A drone throws its rescue parachute from a canister at the end of a tail boom, and the recoil must reach both plates of the rear hub. This part stands between those plates, whose facing sides are 48 mm apart. Midway along the part is the datum: the boom's two M5 bolts come up through the lower plate 30 mm ahead of it and 30 mm behind it, reaching 12 mm past the plate. Two M5 screws come down through the upper plate at the same places, reaching 7 mm. Firing pushes the canister down with about 1.7 kN for some 14 ms, 152 mm behind the datum. A thin two-core lead crosses from one side to the other at the datum. There is room for about 90 mm along the boom and 20 mm across. It sits inside the body, in damp air. Sixty are made a year.

Levered about the front bolt, 1.7 kN at 182 mm pulls on the rear bolt, 60 mm away, with about 5.1 kN. A thin plate alone would have to take that in bending. A solid post passes it on to the second plate too.

The shape is a block, so I saw it from 6061-T6 flat bar: 76 mm long, 12 mm thick and 48 mm high, the distance between the plates. Two 4.2 mm holes run right through, and both ends of each are tapped M5 to 15 mm. The boom's bolts then have their full 12 mm of thread, with 3 mm to spare. Drilling through means that upper and lower threads share one axis.

The lead passes through a 25 mm hole in the middle, which also takes 16 g out of a 118 g block. It leaves 15 mm of metal to each thread and 11.5 mm above and below.

CAD program (CadQuery, mm):

```python
"""Boom post. Stands between the hub plates. Both ends of its two holes are tapped M5; the radio's lead passes through its middle."""

import cadquery as cq

CLAMP_H = 24
BOOM_BOLTS = (-288, -228)
BOOM_POST, POST_THREAD, POST_HOLE = (76, 12), 15, 25  # ties the boom to both hub plates

long, thick = BOOM_POST
bolts = [(x - sum(BOOM_BOLTS) / 2, 0) for x in BOOM_BOLTS]

result = (
    cq.Workplane("XY")
    .box(long, thick, 2 * CLAMP_H)
    .faces(">Z").workplane(origin=(0, 0, 0))
    .pushPoints(bolts)
    .cboreHole(4.2, 5, POST_THREAD)
    .faces("<Z").workplane(origin=(0, 0, 0))
    .pushPoints(bolts)
    .hole(5, POST_THREAD)
    .faces(">Y").workplane(origin=(0, 0, 0))
    .hole(POST_HOLE)
)
```
